This lever turns the left outer elevon, an air-filled flap on a cloth hinge. A servo rod pushes it.

Datum: the hinge line, at the rod lever's mid-plane; x outboard, y forward, z up from the flap's middle plane.
- Rod end: a ball 7 mm wide at y = -22, z = 48, on an M3 x 16 screw with a 4 mm lock nut.
- Top skin: swept cells with crowns at z = 25.8. On the line y = -38, crowns lie at x = 21 and 66, seams at x = -1 and 44.
- Front seam: flat, top face at z = 0.9. A stiff strip lies under it, with clearance holes for 2.9 x 9.5 tapping screws at x = +/-9, y = -5.5.

The rod carries 29 N in flight and 94 N if the servo stalls. The flap swings 30 degrees up and 20 down. Knocks from the side happen in transport. The skin must not be pierced behind the seam. Yearly need: 20.

The lever has to hold on to something soft, so it grips the flap in two places. A toe 28 mm wide reaches down the flap's nose to the seam. Two screws from below draw it against the stiff strip, in 2.3 mm pilot holes. Behind it, a foot of 70 x 16 mm is bonded to the cells.

Sintered nylon lets the foot follow the crowns. It is about 4 mm thick over a crown and up to 9 mm beside it. Away from the toe its underside stays above the seam, so no edge bears there.

The blade is 4 mm thick: with the 7 mm ball and 4 mm nut, that leaves 1 mm of the screw showing. At stall the root sees 94 N x 18 mm = 1.7 N m. Counting only 14 mm of its width, that is 13 MPa, which nylon carries easily. A tapered gusset on both faces guards against side knocks.

The model, in CadQuery:

```python
"""Left outer horn. The finished part's origin is on the hinge line, 263.5 inboard of the lever's mid-plane, and its x points inboard."""

import math
import cadquery as cq

CLOTH = 0.4
SEAM, EASE = 10, 1.5  # the welded flange all round, and how far the cloth's fold is eased where a cell rises from it
HEEL = 34
HINGE_GAP = 2
FEATHER = 13
FEATHER_SEAM = 6
START, PITCH, LENGTHS = 194, 41, (165, 185, 195, 195, 195, 185, 178)
SERVO, WAY, FOOT = 278, -1, 291
FEATHER_SWEEP, ELEVON_HALF, ELEVON_NOSE, ELEVON_TAIL = 24, 15, 30, 95
TAPE = 0.5
HINGE_SEAM = 14
ARM_T = 4
ARM_Z = 12.5
HORN_Y, HORN_Z, FOOT_Y, FOOT_W, FOOT_L = -22, 48, -38, 70, 16
FOOT_T, FOOT_H = 4.5, 9  # its thickness over the cells' crowns, and over their valleys, where no edge may bear on a seam
TOE_W, TOE_H, TOE_SCREWS, TOE_SCREW_Y = 28, 9, 18, -5.5  # the horn reaches down the elevon's nose, and is screwed to its batten
PILOT_HOLE = 2.3


def sin(degrees):
    return math.sin(math.radians(degrees))


def cos(degrees):
    return math.cos(math.radians(degrees))


def tan(degrees):
    return math.tan(math.radians(degrees))


# A section is a tuple: s, le, crest, deck, heel, te, h, belly, heel_h


def profile(section, wall, lean):
    """Control points (y, height) of the four curves of the cloth's outer face at a section."""
    s, le, crest, deck, heel, te, h, belly, heel_h = section
    nose, tail = le - crest, deck - heel
    le, te = le + 0.6 * wall * lean[0], te - 0.6 * wall
    if heel_h:
        shoulder, run = heel_h + 0.4 * (belly - heel_h), heel - te
        fall = [(heel + 0.25 * tail, shoulder), (heel, heel_h)]
        end = [(heel - run / 2, heel_h - (shoulder - heel_h) * 2 * run / tail), (te + 0.15 * run, 0.6 * heel_h)]
    else:  # at the flap's two ends the sections have no height, and lie flat in the seam
        heel = heel - 0.6 * wall * lean[1]
        fall = [(heel + 0.06 * tail, 0.62 * belly), (heel, 0)]
        end = [((2 * heel + te) / 3, 0), ((heel + 2 * te) / 3, 0)]
    curves = [
        [(le, 0), (le - 0.1 * nose, 0.6 * h), (le - 0.45 * nose, h), (crest, h)],
        [(crest, h), (deck, h)],
        [(deck, h), (deck - tail / 2, belly), *fall],
        [fall[1], *end, (te, 0)],
    ]
    return [[(y, z + wall) for y, z in curve] for curve in curves]


def swell(a, b):
    """The crown section of the cell between ribs a and b. The air rounds a cell to a circle about the seam plane that passes through
    the edges of both webs, so it keeps its width at any pressure. The circle is drawn as a parabola"""
    s, le, crest, deck, heel, te, h, belly, heel_h = ((u + v) / 2 for u, v in zip(a, b))
    bulge = math.sqrt((a[6] ** 2 + b[6] ** 2) / 2 + (b[0] - a[0]) ** 2 / 4) - h
    return s, le, crest, deck, heel, te - FEATHER, h + bulge, belly + bulge, heel_h + 0.8 * bulge


def eased(curves, folds):
    """The same run of curves with a short flat across each fold (the curve that follows it: how much it leans in plan)."""
    out = [curves[0]]
    for k, curve in enumerate(curves[1:], 1):
        if k in folds:
            corner = curve[0]
            legs = [(p - corner).normalized() for p in (out[-1][-2], curve[1])]
            a, b = (corner + leg * (EASE * (1 + (folds[k] - 1) * leg.y ** 2)) for leg in legs)
            out[-1:] = [[*out[-1][:-1], a], [a, b]]
            curve = [b, *curve[1:]]
        out.append(curve)
    return out


def elevon_rib(s, length, h):
    le = -s * tan(FEATHER_SWEEP) - (HINGE_GAP / 2 + HINGE_SEAM) / cos(FEATHER_SWEEP)
    te = -s * tan(FEATHER_SWEEP) - length
    return s, le, le - ELEVON_NOSE, te + ELEVON_TAIL - HEEL, te + HEEL, te, h, h, 0.8 * h


def elevon_sections():
    row = [
        elevon_rib(FEATHER_SEAM + k * PITCH, length, ELEVON_HALF * (0 < k < len(LENGTHS) - 1))
        for k, length in enumerate(LENGTHS)
    ]
    sections = [row[0]]
    for a, b in zip(row, row[1:]):
        sections += [swell(a, b), b]
    return sections


def outline(before, section, after, ends, wall, floor):
    """The closed wire around the body at a section, from the cloth's outer face down to the floor."""
    lean = [
        min(math.hypot(1, (after[i] - before[i]) / (after[0] - before[0])), most)
        for i, most in ((1, 3), (4, 2))  # the leading edge and the heel
    ]
    across = cq.Vector(cos(FEATHER_SWEEP), sin(FEATHER_SWEEP), 0)
    forward = cq.Vector(-across.y, across.x, 0)
    origin = cq.Vector(START, 0, 0) + across * section[0]

    def place(y, z):
        return origin + forward * y + cq.Vector(0, 0, z)

    curves = [[place(y, z) for y, z in curve] for curve in profile(section, wall, lean)]
    front, rear = (place(y, wall) for y in ends)
    low_front, low_rear = (place(y, floor) for y in ends)
    loop = eased([[front, curves[0][0]], *curves, [curves[-1][-1], rear]], {1: lean[0], 4: lean[1], 5: 1})
    loop += [[rear, low_rear], [low_rear, low_front], [low_front, front]]
    return cq.Wire.assembleEdges([cq.Edge.makeBezier(curve) for curve in loop])


def elevon_body(sections, cells, wall, floor):
    """Lofts each of the first cells through rib, crown and rib, and sews them into one solid."""
    ends = (2 * SEAM, sections[-1][5] - 8 * SEAM)
    first = sections[0]
    row = [(first[0] - SEAM, *first[1:]), *sections]  # with the flat seam beyond the first cell
    wires = [outline(*row[k:k + 3], ends, wall, floor) for k in range(2 * cells + 1)]
    faces = [cq.Face.makeFromWires(wires[0]), cq.Face.makeFromWires(wires[-1])]
    for k in range(0, 2 * cells, 2):
        cell = cq.Solid.makeLoft(wires[k:k + 3])
        faces += [face for face in cell.Faces() if face.geomType() != "PLANE"]
    return cq.Solid.makeSolid(cq.Shell.makeShell(faces))


sections = elevon_sections()
arm_x = SERVO + WAY * (ARM_Z + ARM_T / 2)  # where the middle of the servo's arm, and of the horn, lies along the hinge
horn_screws = [(arm_x + way * TOE_SCREWS / 2, TOE_SCREW_Y) for way in (-1, 1)]
top = math.ceil(max(section[6] for section in sections) + FOOT_T)

foot = (
    cq.Workplane("XY", origin=(FOOT, FOOT_Y, top - FOOT_H))
    .slot2D(FOOT_W, FOOT_L)
    .extrude(FOOT_H)
    .faces(">Z")
    .edges()
    .chamfer(1)
)

front, sole = -HINGE_GAP, CLOTH + TAPE
toe = (
    cq.Workplane("YZ", origin=(arm_x, 0, 0))
    .polyline([(front, sole), (front, TOE_H), (-HINGE_SEAM, top - 2), (FOOT_Y, top - 2), (FOOT_Y, sole)])
    .close()
    .extrude(TOE_W / 2, both=True)
)
pilot_holes = cq.Workplane("XY").pushPoints(horn_screws).circle(PILOT_HOLE / 2).extrude(TOE_H - 1)

arm_rear = FOOT_Y - (FOOT_L - 2) / 2
arm_sketch = (
    cq.Sketch()
    .arc((HORN_Y, HORN_Z), 5, 0, 360)
    .segment((arm_rear, top - 3), (arm_rear, top - 1))
    .arc((-HINGE_SEAM / 2 - HINGE_GAP, TOE_H), 1, 0, 360)
    .hull()
    .push([(HORN_Y, HORN_Z)])
    .circle(1.6, mode="s")
    .reset()
)
arm = cq.Workplane("YZ", origin=(arm_x, 0, 0)).placeSketch(arm_sketch).extrude(ARM_T / 2, both=True)

# a gusset against knocks from the side
share = 0.7
gusset = (
    cq.Workplane("XY", origin=(arm_x, FOOT_Y, top - 2))
    .rect(3 * ARM_T, FOOT_L - 4)
    .workplane(offset=share * (HORN_Z - top + 2))
    .center(0, share * (HORN_Y - FOOT_Y))
    .rect(ARM_T - 0.5, FOOT_L / 2)
    .loft()
)

horn = foot.union(toe).cut(pilot_holes).union(arm).union(gusset)
horn = horn.cut(cq.Workplane(obj=elevon_body(sections, 3, CLOTH, -SEAM)))  # the horn sits on the first three cells

result = horn.mirror("YZ")
```
